Where the lead leaves a model truck's servo, we need something that keeps out dust and stops a tug from reaching the solder joints inside.

The lead is a flat ribbon of three PVC-covered cores, each Ø1.25, side by side at 1.25 pitch, joined by webs 0.6 thick. It passes straight through a notch in the case wall. From the notch's centre, the opening reaches 2.6 to each side and 1.3 up and down, with R0.5 lower corners. Over its top 0.5 the sides flare, to 2.9 from the centre at the closing edge. The wall is 0.9 thick. The notch is open at the top until a flat edge of the next case piece closes it, so the part can be laid in from above. Inside the wall there is about 1.1 mm of free length; outside there is plenty. 200,000 leads a year.

A loose grommet would let the ribbon slide, so I mould this one straight onto it. TPU bonds to the PVC, is soft enough to seal, and needs no separate clamp. The ribbon lies along the mould's parting, and both halves shut on it.

- The neck is 5.6 × 3.0 in a 5.2 × 2.6 notch. The 0.4 of squeeze each way closes the gap against dust once the case is shut. As moulded, the neck stands 0.24 clear of the flared top corners, but its section is 16.4 mm² in an opening of 13.6 mm², so the TPU squeezed aside fills them.
- The groove is 1.1 wide for the 0.9 wall.
- A flange stands on each side, 6.2 × 3.6 and 0.8 thick. It overlaps the notch's edge by 0.5, narrowing to 0.06 at the flared top corners, so the inner one bears on the wall when the lead is pulled and the outer one when it is pushed.
- The inner flange fits the free length inside.
- A sleeve 0.6 long follows the ribbon outward.

The part in CadQuery (millimetres):

```python
"""Grommet. Moulded onto the ribbon, to whose PVC it bonds: its inner flange takes a pull on the lead. Along x, about the middle of its groove."""

import cadquery as cq

TRAY_DRAFT = 2.0
CORE_D = 1.25
CORE_WEB = 0.6
NECK_W, NECK_H, NECK_R, FLANGE, FLANGE_T, GROOVE_W, SLEEVE_L = 5.2, 2.6, 0.5, 0.5, 0.8, 1.1, 0.6
NECK_SQUEEZE = 0.4  # the neck is this much over its notch


def ribbon_section():
    return (
        cq.Sketch()
        .rect(2 * CORE_D, CORE_WEB)
        .push([(-CORE_D, 0), (0, 0), (CORE_D, 0)])
        .circle(CORE_D / 2)
        .reset()
        .clean()
    )


def flange(x):
    return (
        cq.Workplane("YZ")
        .workplane(offset=x)
        .box(NECK_W + 2 * FLANGE, NECK_H + 2 * FLANGE, FLANGE_T, centered=(True, True, False))
        .edges("|X")
        .fillet(NECK_R + FLANGE)
    )


neck = (
    cq.Workplane("YZ")
    .box(NECK_W + NECK_SQUEEZE, NECK_H + NECK_SQUEEZE, GROOVE_W)
    .edges("|X")
    .fillet(NECK_R + NECK_SQUEEZE / 2)
)
sleeve = (
    cq.Workplane("YZ")
    .workplane(offset=GROOVE_W / 2 + FLANGE_T)
    .slot2D(NECK_W, NECK_H)
    .extrude(SLEEVE_L, taper=TRAY_DRAFT)
)
ribbon = cq.Workplane("YZ").placeSketch(ribbon_section()).extrude(NECK_W, both=True)

result = (
    neck
    .union(flange(GROOVE_W / 2))
    .union(flange(-GROOVE_W / 2 - FLANGE_T))
    .union(sleeve)
    .cut(ribbon)
)
```
